This part carries a driven rear wheel from the side of a vehicle. All distances run inboard from the wheel's mounting face, along the axle.

A round wheel drive passes through a bolting ring, which starts at 58 mm and can be sized to suit you. The vehicle offers a 12.7 mm steel plate whose near face is at 325.1 mm. Behind the axle this plate is cut away for a hand, from 106 mm rearward of the axis to its edge, and 85 mm up and down. It has a 20 mm drain hole, centred 147 mm below the axis. The wheel's rim turns round your part, with a bore of 345 mm. Two straight 27 mm plugs stand out radially from the drive at 300 mm, 16° above and below the rearward direction. Their tips reach 161.5 mm from the axis. They must go on and off by hand with the wheel mounted.

The wheel puts 4.3 kN on the axle at 115 mm, a skid 3.4 kN sideways 388 mm below, and the drive up to 845 N m. Mud and water everywhere. Two a vehicle.

A length of 12 inch pipe does this with one saw cut at each end. At 323.85 mm outside it clears the turning rim by 10.6 mm all round, and inside it leaves the most room for the drive and its bolting ring. It runs from 58 to 325.1 mm, so it is 267.1 mm long. The material is S355 with a 4.76 mm wall.

At the vehicle's plate, wheel load and skid bend it with 4.3 × 0.21 + 3.4 × 0.388 = 2.2 kN m, which is 6 MPa in the full pipe.

The plugs reach past the pipe's inner wall, so a notch is milled in the inboard end: 170 mm wide, 57 mm deep, with 20 mm corner radii. The plugs take up at most ±58 mm of it, which leaves at least 27 mm above and below for fingers. The opening in the vehicle's plate is just as wide, so the hand comes in from inboard, past the wheel. The notch faces rearward, near the neutral axis for the wheel's weight, and costs under 4% of the stiffness there.

The pipe needs no drain of its own: the lower edge of the plate's drain hole is level with the pipe's floor, 157 mm below the axis.

The model, in build123d:

```python
"""Rear drum. The drive's plugs go on through the notch toward +x."""

from build123d import *

PLATE_13 = 12.7
REAR_HUB_X = 941
BAY_W = 1054
POST_D = 76.2
POST_OUT = BAY_W / 2 + POST_D
DRUM_D = 323.85
DRUM_WALL = 4.76
REAR_DRUM_END = REAR_HUB_X - POST_OUT - PLATE_13
PLUG_WAY_W = 170
PLUG_WAY_Z = 268
PLUG_WAY_R = 20
DRIVE_SEAT_Z = 58


def rod(diameter, z0, z1, places=((0, 0),), mode=Mode.ADD):
    with Locations(*[(x, y, (z0 + z1) / 2) for x, y in places]):
        Cylinder(diameter / 2, abs(z1 - z0), mode=mode)


def drum_pipe(end):
    rod(DRUM_D, DRIVE_SEAT_Z, end)
    rod(DRUM_D - 2 * DRUM_WALL, DRIVE_SEAT_Z, end, mode=Mode.SUBTRACT)


with BuildPart() as drum:
    drum_pipe(REAR_DRUM_END)
    with BuildSketch(Plane.YZ):
        with Locations((0, PLUG_WAY_Z)):
            RectangleRounded(PLUG_WAY_W, PLUG_WAY_W, PLUG_WAY_R, align=(Align.CENTER, Align.MIN))
    extrude(amount=DRUM_D, mode=Mode.SUBTRACT)

result = drum.part
```
